This seals a cable outlet to the flat top of a motor's frame, to IP65. Measure from the outlet's front edge, on its centreline.

The outlet's rim is 24 long and 26 wide, with 1.6 walls. Two screw pockets, 8.2 wide with round ends, reach in from the sides at 10.4, to 3.6 from the centreline. The pockets are open to the weather. Stops of 5.0 diameter at 10.4, 7.7 either side, hold the rim 0.8 off the frame. The rear wall is 2.4 thick beyond 7.8 from the centreline.

A rubber plug round the lead fills the outlet's front up to 5.2 and presses down. Wires pass through the rest. The last 3.5 mm under the rim are a separate bracket, sealed to the frame, with an open bolt pocket in one corner, from 22.8 back and 9.0 outward.

Two M2.5 screws give all the pressure. 50,000 a year.

Two small screws cannot squeeze a whole flat sheet evenly, so a narrow bead does the sealing. The gasket is moulded NBR, 0.8 mm thick like the gap, with a bead 0.9 wide standing 0.25 higher. The stops squeeze it from 1.05 to 0.8, or 24%.

The bead runs round the window for the wires. It follows the inner side of the screw pockets, which leaves the screws outside the sealed room. In front it passes under the lead's plug, at 4.3 to 5.2 mm, so that plug and gasket close on each other.

At the rear corners it follows the thicker wall and ends at 22.5, 0.3 mm short of the bolt pocket. Straight along the thin wall it would run over the hole.

Holes of 5.3 mm clear the stops, and the outline lies 0.1 inside the rim.

CAD program (OpenSCAD, mm):

```openscad
// Outlet gasket. The bead runs round the window, and passes under the grommet.

$fn = 96;

GASKET = 0.8;  // the gap that the outlet's stops leave
BEAD_WIDE = 0.9;  // the gasket seals by a bead, which is squeezed flat
BEAD_PROUD = 0.25;
EDGE_R = 0.5;
OUTLET_AT = 41;
OUTLET_LENGTH = 24;
OUTLET_BASE = 26;
OUTLET_WALL = 1.6;
OUTLET_SCREW_AT = 51.4;
OUTLET_SCREW_Y = 7.7;
OUTLET_RECESS = 6;
OUTLET_RECESS_WALL = 1.1;
OUTLET_STOP_D = 5;
GUSSET = 0.8;  // in the back corners, to lead the bead past the tie bolt's notch
GUSSET_Y = 7.8;
POWER_GRIP = 3.6;  // length of the grommet
OUTLET_SCREWS = [for (side = [-1, 1]) [OUTLET_SCREW_AT - OUTLET_AT, side * OUTLET_SCREW_Y]];
eps = 0.01;

module rounded_rectangle(size, r) {
    offset(r = r) offset(delta = -r) square(size, center = true);
}

module outlet_recess_plan(wide) {
    for (p = OUTLET_SCREWS)
        hull()
            for (out = [0, 2 * OUTLET_RECESS])
                translate([p.x, p.y + sign(p.y) * out]) circle(d = wide);
}

// What stands in the outlet's room: the walls of the screw recesses, and the gussets.
module outlet_bosses() {
    outlet_recess_plan(OUTLET_RECESS + 2 * OUTLET_RECESS_WALL);
    for (side = [-1, 1])
        translate([OUTLET_LENGTH, side * (GUSSET_Y + OUTLET_RECESS / 2)])
            rounded_rectangle([2 * (OUTLET_WALL + GUSSET), OUTLET_RECESS], EDGE_R);
}

// The opening in the outlet's gasket: the room's plan behind the grommet.
module outlet_window() {
    grip_end = OUTLET_WALL + POWER_GRIP;
    rim = OUTLET_WALL;
    difference() {
        translate([grip_end, -OUTLET_BASE / 2 + rim])
            square([OUTLET_LENGTH - rim - grip_end, OUTLET_BASE - 2 * rim]);
        outlet_bosses();
    }
}

module gasket() {
    difference() {
        union() {
            translate([OUTLET_LENGTH / 2, 0, -GASKET])
                linear_extrude(GASKET)
                    rounded_rectangle([OUTLET_LENGTH - 0.2, OUTLET_BASE - 0.2], EDGE_R);
            translate([0, 0, -eps])
                linear_extrude(BEAD_PROUD + eps)
                    offset(r = BEAD_WIDE) outlet_window();
        }
        translate([0, 0, -2 * GASKET])
            linear_extrude(4 * GASKET) outlet_window();
        for (p = OUTLET_SCREWS)
            translate([p.x, p.y, -2 * GASKET])
                cylinder(r = OUTLET_STOP_D / 2 + 0.15, h = 4 * GASKET);
    }
}

gasket();
```
